- The upper welding tip of a hand-held spot welder for steel sheet up to 2 + 2 mm. It is a wearing part that the user adjusts and replaces.
- Datum: the flat on the upper arm. An M8 × 1.25 thread runs 16 mm through the arm from there.
- A lock nut, 6.8 mm high, sits on the flat. Its outer 3 mm are bored to 16.2 mm.
- With the jaws closed and no sheets, the welding face must lie 46.8 mm from the datum.
- It must screw in 3 mm further for thick sheet, and out by several millimetres as it wears.
- Force 1,300 N along its axis; up to 7,000 A for about a second, with the face against hot steel.
- It should reach into flanged edges, and turn with an open-ended spanner.
- 3,000 a year for new guns.

The face is 3 mm across, to concentrate the current. That puts 1,300 N on 7.1 mm², or 184 MPa, while hot. Ordinary soft copper would mushroom, so I turn the tip from age-hardened chromium-zirconium copper, which still conducts well.

The body is 16 mm in diameter and 40 mm long, which with the 6.8 mm nut puts the face at 46.8 mm. It fits the nut's bore, so the tip can be set back by 3 mm. The last 14 mm taper to the face, to clear flanged edges.

The M8 stem is 30 mm long. Nut and arm take 22.8 mm, and the other 7.2 mm stand out behind the arm as a reserve: the tip can be screwed out that far with the arm's thread still nearly full. A 2.5 mm relief at the shoulder lets the threading tool run out.

Two flats, 14 mm apart and 10 mm long, take the spanner. They lie between the cone and the nut, clear of both.

CAD program (CadQuery, mm):

```python
"""Upper electrode."""

import cadquery as cq

TIP_D, TIP_L, TIP_FACE, TIP_CONE, TIP_FLATS, FLATS_Z, FLATS_L = 16, 40, 3, 14, 14, 16, 10
STEM_D = 8
UPPER_STEM = 30
RELIEF_D = 6.4
RELIEF_L = 2.5


def electrode_profile(stem):
    """(radius, z) from the face to the end of the M8 stem; the shoulder is at z = 0."""
    return [(TIP_FACE / 2, TIP_L), (TIP_D / 2, TIP_L - TIP_CONE), (TIP_D / 2, 0), (RELIEF_D / 2, 0), (RELIEF_D / 2, -RELIEF_L),
            (STEM_D / 2, -RELIEF_L), (STEM_D / 2, 1 - stem), (STEM_D / 2 - 1, -stem)]


stem = UPPER_STEM

tip = (
    cq.Workplane("XZ")
    .polyline([(0, -stem), *reversed(electrode_profile(stem)), (0, TIP_L)])
    .close()
    .revolve(360, (0, 0, 0), (0, 1, 0))
)
flats = (
    cq.Workplane("XY", origin=(0, 0, FLATS_Z))
    .pushPoints([(0, s * (TIP_FLATS / 2 + 1)) for s in (-1, 1)])
    .box(TIP_D, 2, FLATS_L)
)

result = tip.cut(flats)
```
